A foldable drone needs 50,000 front right arms a year, each carrying a rotor motor and a landing leg. From the hinge axis and the underside of the arm's root, the motor's axis stands 83 mm along and 2.8 outboard; its 16 mm base sits 7.2 up, on three M1.6 screws on a 12 mm circle. The root turns 125 degrees on a 4 mm pin in a gap 6.9 high, and holds a 3 mm ball and its spring, 4.2 inboard of the axis, which press upward with 14 N. Stops meet the arm 2.4 inboard of the axis when folded and 6.2 outboard when open. Three 0.8 mm motor leads must pass into the hull at every angle. A separate cover is bonded in from below, held while the bond sets by two 1.7 mm thread-forming screws, 27 and 55 along, and at the root by a clamp against the ball's spring. The foot, with a 0.5 pad, meets the ground 32.2 below the root and 88.5 along. Loads are 1.1 N of lift, 10.8 mN·m of motor reaction and 3 N up at the foot on landing.

Landing governs: 3 N at 88.5 mm puts 266 N·mm on the hinge, and the gap leaves only 6.8 mm of height there. I mould root, beam, motor pod and leg in one piece of PC-ABS, as a channel open below, so the leads can be laid in and the bonded cover makes it a box.

Walls are 1 mm along the beam and 1.5 mm in the shallow neck, which also gets a rib. Past the hinge gap, 15.5 mm out, the arm steps up and down to a height of about 11 to 13 mm.

The round root is 13 mm across. A window over 70 degrees of its rim lets the leads out toward the hull through the whole swing. The ball's pocket is filled from below and narrows from 3.1 to 2.8 mm at its mouth, so the ball shows but can't fall out.

The leg is hollow with 1.2 mm walls, and its core draws out upward through the motor's seat. Three screw holes, a hole for the leads and one for the shaft's end complete the pod.

The part in CadQuery (millimetres):

```python
"""Front right arm."""

import math
import cadquery as cq

WALL = 1.1
THIN = 1.0
STOUT = 1.2
DRAFT = 1.0
SLIGHT = 0.8
SHUT, COVE = 3, 0.5  # the lean of edges along which the mould's halves shut on each other, and the radius between walls
PILOT = 1.4
CLEAR = 1.9
BOSS = 3.7
ROOT_R = 6.5
ROOT_H = 6.8
BORE = 4.14
HINGE_BOSS = 5.9
NECK_OUT, NECK_IN, SHOULDER = 6.2, -2.4, 15.5
NECK_WALL, NECK_RIB, NECK_END = 1.5, (0.7, 2.1), 22
DETENT_R = 4.2
POCKET = 3.1
MOUTH, MOUTH_LAND = 2.8, 0.2  # the pocket's mouth is narrower than the ball, and keeps it
HINGE_Z = 32.2
UNDER, TOP_OUT, TOP_IN = -2.5, 8.6, 10.6
FAR_OUT, FAR_IN = 4, -5.2
POD, POD_UNDER, POD_TOP = (2.8, 83), 1.2, 8.8
POD_R, SEAT_DEPTH, CLIP_ROOM = 9.6, 1.6, 3
COVER_SCREWS = (27, 55)
COVER_RISE = 2.5
LEG_TOP = [(-3.4, 0, 1.6), (4.4, 0, 2.4), (4.4, 8.4, 1.6), (-3.4, 8.4, 1.6)]
LEG_FOOT, PAD = [(-3, 3, 1.5), (2, 3, 2), (2, 8, 1.5), (-3, 8, 1.5)], 0.5
BASE_R = 8
MOTOR_BOLTS = 6
BOLT_ANGLES = (0, 180, 270)
LEAD_HOLE = (-4.1, -4.1)
LEAD_BORE = 3.2

SEAT_Z = POD_TOP - SEAT_DEPTH
MOTOR_SEAT = cq.Plane((*POD, SEAT_Z), (1, 0, 0), (0, 0, 1))
SLOPE = (POD_UNDER - UNDER) / (POD[1] - SHOULDER)
ARM_UNDERSIDE = cq.Plane((0, SHOULDER, UNDER), (1, 0, 0), (0, -SLOPE, 1))


def tan(degrees):
    return math.tan(math.radians(degrees))


def polar(r, degrees):
    return r * math.cos(math.radians(degrees)), r * math.sin(math.radians(degrees))


def rect(x0, x1, y0, y1):
    return [(x0, y0, 0), (x1, y0, 0), (x1, y1, 0), (x0, y1, 0)]


def outline(corners, inset=0.0, z=0.0):
    """Lines and arcs through counter-clockwise corners (x, y, radius), set in by inset."""
    spots = [cq.Vector(x, y, z) for x, y, _ in corners]
    bends = []
    for before, here, after, (_, _, r) in zip(spots[-1:] + spots, spots, spots[1:] + spots[:1], corners):
        a, b = (here - before).normalized(), (after - here).normalized()
        turn = math.atan2(a.cross(b).z, a.dot(b))
        left = cq.Vector(-a.y - b.y, a.x + b.x, 0).normalized()
        corner = here + left * (inset / math.cos(turn / 2))
        r = max(r - inset, 0.2) if r else 0
        reach = r * math.tan(turn / 2)
        bends.append((corner - a * reach, corner + left * (r / math.cos(turn / 2) - r), corner + b * reach, r))
    edges = []
    for (start, middle, end, r), following in zip(bends, bends[1:] + bends[:1]):
        if r:
            edges.append(cq.Edge.makeThreePointArc(start, middle, end))
        edges.append(cq.Edge.makeLine(end, following[0]))
    return cq.Wire.assembleEdges(edges)


def loft(*wires):
    return cq.Workplane(obj=cq.Solid.makeLoft(list(wires), True))


def prism(corners, z0, z1, inset=0.0, draft=DRAFT):
    """An extrusion that narrows from z0 to z1 by its draft; a negative draft widens it."""
    return loft(outline(corners, inset, z0), outline(corners, inset + abs(z1 - z0) * tan(draft), z1))


def peg(at, d, z0, z1, draft=0.0):
    """A round bar of diameter d at z0, which narrows by its draft; a negative draft widens it."""
    start, way, length = cq.Vector(*at, z0), cq.Vector(0, 0, math.copysign(1, z1 - z0)), abs(z1 - z0)
    if draft:
        return cq.Workplane(obj=cq.Solid.makeCone(d / 2, d / 2 - length * tan(draft), length, start, way))
    return cq.Workplane(obj=cq.Solid.makeCylinder(d / 2, length, start, way))


def under(plane, lift=0.0):
    """All that lies under a plane."""
    return cq.Workplane(plane).workplane(offset=-100).box(400, 400, 100 + lift, centered=(True, True, False))


def under_arm(y):
    return UNDER + SLOPE * (y - SHOULDER)


def beam_face(y, near, far):
    return near + (far - near) * (y - SHOULDER) / (POD[1] - 5 - SHOULDER)


def beam(inset=0.0, start=1.5):
    """Neck and beam in plan, with their draft."""
    end = POD[1] - 2
    plan = [
        (NECK_OUT, start, 0),
        (NECK_OUT, SHOULDER, 0),
        (beam_face(end, NECK_OUT, FAR_OUT), end, 0),
        (beam_face(end, NECK_IN, FAR_IN), end, 0),
        (NECK_IN, SHOULDER + 5, 0),
        (NECK_IN, start, 0),
    ]
    return prism(plan, -12, 14, inset - 12 * tan(SLIGHT), SLIGHT)


def pod(inset=0.0):
    return peg(POD, 2 * (POD_R - inset + 6 * tan(SLIGHT)), POD_UNDER - 3, POD_TOP + 3, SLIGHT)


STEP = [(-12, -10, 0), (12, -10, 0), (12, SHOULDER, 0), (1, SHOULDER, 0), (-12, SHOULDER + 14, 0)]


def below_arm(lift=0.0):
    """All under the arm: it steps up to the neck."""
    return under(ARM_UNDERSIDE, lift).union(prism(STEP, lift, -15, -lift, -SHUT))


def above_arm(drop=0.0):
    """All over the arm: its crowned back, which steps down to the neck."""
    end = POD[1] - POD_R
    level = POD_TOP - 0.3
    sections = []
    for y in (SHOULDER - 2, POD[1]):
        part = (y - SHOULDER) / (end - SHOULDER)
        out, inner = (near + (level - near) * part - drop for near in (TOP_OUT, TOP_IN))
        x1, x0 = beam_face(y, NECK_OUT, FAR_OUT) + 0.6, beam_face(y, NECK_IN, FAR_IN) - 0.6
        section = (
            cq.Workplane("XZ", origin=(0, y, 0))
            .moveTo(x0, inner - 0.1)
            .threePointArc(((x0 + x1) / 2, (out + inner) / 2 + 0.3), (x1, out - 0.2))
            .lineTo(x1, 20)
            .lineTo(x0, 20)
            .close()
        )
        sections.append(section.val())
    return loft(*sections), prism(STEP, ROOT_H - drop, 20, -drop, -DRAFT)


def arm_room():
    """The channel inside root, beam and pod, open below."""
    low = under(MOTOR_SEAT, -THIN - 0.1)
    back, step = above_arm(THIN)

    def along_back(edge):
        box = edge.BoundingBox()
        return box.zmin > -11 and box.zmax < 13 and box.ylen > 1

    channel = beam(THIN, 1).cut(back).edges().filter(along_back).fillet(COVE)
    pod_room = pod(THIN).intersect(low).faces(">Z").edges().fillet(COVE)
    root_room = peg((0, 0), 2 * (ROOT_R - STOUT), -1, ROOT_H - THIN, SLIGHT).faces(">Z").edges().fillet(COVE)
    return channel.cut(step).cut(pod(0.3).cut(low)).union(pod_room).union(root_room)


def wire_window():
    """Where the motor leads leave the root; it faces the hull's inside over the whole swing."""
    return prism([(*polar(r, a), 0) for r, a in ((4, 220), (9, 220), (9, 290), (4, 290))], -1, ROOT_H - 2.7, 0, SHUT)


def leg(top, inset=0.0):
    """The front leg, or its core; it runs up through the pod to the motor's seat."""
    knee, foot = POD_UNDER + 0.7, PAD - HINGE_Z + 3 * inset
    shin = loft(outline(LEG_TOP, inset, knee), outline(LEG_FOOT, inset, foot))
    return shin.union(prism(LEG_TOP, knee, top, inset, -SLIGHT)).translate((*POD, 0))


def neck_webs():
    """Thicker walls and a rib, where the arm is lowest and its load greatest; the cover is bonded on their edges."""
    zone = cq.Workplane("XY", origin=(0, 4.5, 0)).box(20, NECK_END - 4.5, 14, centered=(True, False, False))
    walls = beam(THIN / 2).cut(beam(NECK_WALL, 0)).intersect(zone)
    rib = prism(rect(*NECK_RIB, 2.4, NECK_END), 0, 14, 0, -SLIGHT)
    back, step = above_arm(THIN / 2)
    return [web.cut(back).cut(step).cut(below_arm(THIN)) for web in (walls, rib)]


def arm_body():
    back, step = above_arm()
    body = (
        beam().cut(back).cut(step)
        .union(pod().intersect(under(MOTOR_SEAT, SEAT_DEPTH)))
        .cut(below_arm())
        .union(peg((0, 0), 2 * ROOT_R, 0, ROOT_H, SLIGHT))
        .cut(arm_room())
        .cut(wire_window())
    )
    for web in neck_webs():
        body = body.union(web)

    heel = prism(rect(LEG_TOP[0][0] + 0.3, LEG_TOP[1][0] - 0.3, 6, 12), 0, SEAT_Z - 0.5, 0, -SLIGHT).translate((*POD, 0))
    body = (
        body.union(leg(SEAT_Z - 0.5))
        .union(heel.intersect(pod(THIN / 2)).cut(below_arm()))
        .cut(leg(SEAT_Z + 1, STOUT))
    )

    # Motor seat
    bolts = (
        cq.Workplane(MOTOR_SEAT)
        .workplane(offset=-WALL / 2 - 1)
        .pushPoints([polar(MOTOR_BOLTS, a) for a in BOLT_ANGLES])
        .circle(CLEAR / 2)
        .extrude(2)
    )
    body = (
        body.cut(peg(POD, 2 * BASE_R + 0.4, POD_TOP - 4, POD_TOP + 4, -DRAFT).cut(under(MOTOR_SEAT)))
        .cut(bolts)
        .cut(peg((POD[0] + LEAD_HOLE[0], POD[1] + LEAD_HOLE[1]), LEAD_BORE, SEAT_Z - 2, SEAT_Z + 1))
        .cut(peg(POD, 5, SEAT_Z - CLIP_ROOM, SEAT_Z + 1))
    )

    # Hinge bore, and the detent's pocket, which is filled from below
    detent, lip = (-DETENT_R, 0), ROOT_H - MOUTH_LAND
    detent_boss = peg(detent, POCKET + 1.9, THIN, ROOT_H - 0.5, -SLIGHT).intersect(peg((0, 0), 2 * ROOT_R - 1, 0, ROOT_H))
    body = (
        body.union(peg((0, 0), HINGE_BOSS, 0, ROOT_H - 0.5, -SLIGHT))
        .union(detent_boss)
        .cut(peg((0, 0), BORE, 0, ROOT_H, -SLIGHT))
        .cut(peg((0, 0), BORE + 0.7, ROOT_H, ROOT_H - 0.4, 45))
        .cut(peg(detent, POCKET, lip - 0.3, 0, -SLIGHT))
        .cut(peg(detent, MOUTH, lip, lip - 0.3, -math.degrees(math.atan((POCKET - MOUTH) / 0.6))))
        .cut(peg(detent, MOUTH, lip, ROOT_H))
    )

    # Bosses and posts for the cover
    back, step = above_arm(THIN / 2)
    for y in COVER_SCREWS:
        x = beam_face(y, NECK_IN, FAR_IN) + 3.7
        foot = under_arm(y) + COVER_RISE
        boss = (
            peg((x, y), BOSS - 0.3, foot, 14, -SLIGHT)
            .union(prism(rect(x - 3.2, x, y - 0.5, y + 0.5), foot, 14, 0, -SLIGHT))
            .cut(back)
            .cut(step)
            # The hole for a thread-forming screw, with its lead-in
            .cut(peg((x, y), PILOT, foot, foot + 4.5, SLIGHT))
            .cut(peg((x, y), PILOT + 0.5, foot, foot + 0.3, 45))
        )
        body = body.union(boss)
    for a in (30, 150):
        x, y = polar(POD_R - 1.5, a)
        post = peg((POD[0] + x, POD[1] + y), 1.8, POD_UNDER - 1, POD_TOP, -1.5)
        body = body.union(post.intersect(under(MOTOR_SEAT, -0.5)).cut(below_arm(THIN)))
    return body


piece = arm_body()

result = piece.mirror("YZ")
```
